At each end of a model crawler's frame, one of these parts holds the two rails apart and carries a bumper on two posts, which makes 10,000 a year. From its centre (x across, y along the truck, z up), the rail webs face it at x = ±35.8, with M3 screws at y = ±3.5, z = 0, between flanges 11.6 mm apart that reach in to x = ±31; the 6 mm posts lie along y at x = ±22, enter 13 mm deep, bear with their ribs on this part's face 7 mm from its centre, and have upright holes for M3 thread-forming screws at y = 0. The truck may be lifted by its bumper, 40 N acting up to 34 mm from the centre, and it runs in mud and knocks into rocks.

Lifting by the bumper twists the part with 40 x 34 = 1,360 N mm. Half goes to each rail, and the two screws there, 7 mm apart, take 680 / 7 = 97 N each. One screw an end would let the part turn.

It is injection moulded in PA6-GF30. Two sleeves, 14 mm long and 10 mm across, hold the posts in 6.2 mm bores. A flat pad on top of each seats the screw that keeps the post in. Lugs 6.6 mm high run from the sleeves between the rail flanges to the webs, with 2.4 mm holes for thread-forming screws.

Between the sleeves, a plate 10 mm wide and a rib 8 mm high, both 2.4 mm thick, cross to form a plus. That is stiff both ways without a thick core that would sink. The tool parts in the middle of the depth, so the draft falls away evenly to both faces.

CAD program (CadQuery, mm):

```python
"""Crossmember."""

import cadquery as cq

DRAFT, SEAT_DRAFT = 1, 0.6  # degrees: on mouldings, and on their faces that something bears on
CLEAR = {2: 2.2, 2.5: 2.7, 3: 3.2}  # clearance holes
PILOT = {2: 1.6, 2.5: 2.0, 3: 2.4}  # holes in plastic, in which the screws form their thread
RAIL_X = 37
RAIL_T = 1.2
RAIL_IN = RAIL_X - RAIL_T
LUG = 6.6
CROSS_DEPTH = 14
CROSS_SCREW = 3.5
POST_X, POST, SLEEVE_TOP = 22, 6, 5.5  # bumper posts

half, posts = CROSS_DEPTH / 2, [(POST_X, 0), (-POST_X, 0)]

# one sleeve with its lug, narrowing both ways from the parting plane
barrel = cq.Workplane("XZ").moveTo(POST_X, 0).circle(5).extrude(half, both=True, taper=SEAT_DRAFT)
lug = (
    cq.Workplane("XZ")
    .moveTo((POST_X + RAIL_IN) / 2, 0)
    .rect(RAIL_IN - POST_X, LUG)
    .extrude(half, both=True, taper=SEAT_DRAFT)
)
seat = (
    cq.Workplane("XZ")
    .moveTo(POST_X, SLEEVE_TOP / 2)
    .rect(6.4, SLEEVE_TOP)
    .extrude(half, both=True, taper=SEAT_DRAFT)
)
pilots = (
    cq.Workplane("YZ", origin=(RAIL_IN, 0, 0))
    .pushPoints([(-CROSS_SCREW, 0), (CROSS_SCREW, 0)])
    .circle(PILOT[3] / 2)
    .extrude(-8)
)
sleeve = barrel.union(lug).union(seat).cut(pilots)

# the beam between the sleeves: a flat web and an upright rib
web = cq.Workplane("XZ").rect(2 * POST_X, 2.4).extrude(half - 2, both=True, taper=DRAFT)
rib = cq.Workplane("XZ").rect(2 * POST_X, 8).extrude(1.2, both=True)

# holes for the bumper posts and their screws
post_bores = cq.Workplane("XZ").pushPoints(posts).circle((POST + 0.2) / 2).extrude(half, both=True)
screw_holes = cq.Workplane("XY").pushPoints(posts).circle(CLEAR[3] / 2).extrude(6)

member = (
    web.union(rib)
    .union(sleeve)
    .union(sleeve.mirror("YZ"))
    .cut(post_bores)
    .cut(screw_holes)
)

result = member
```
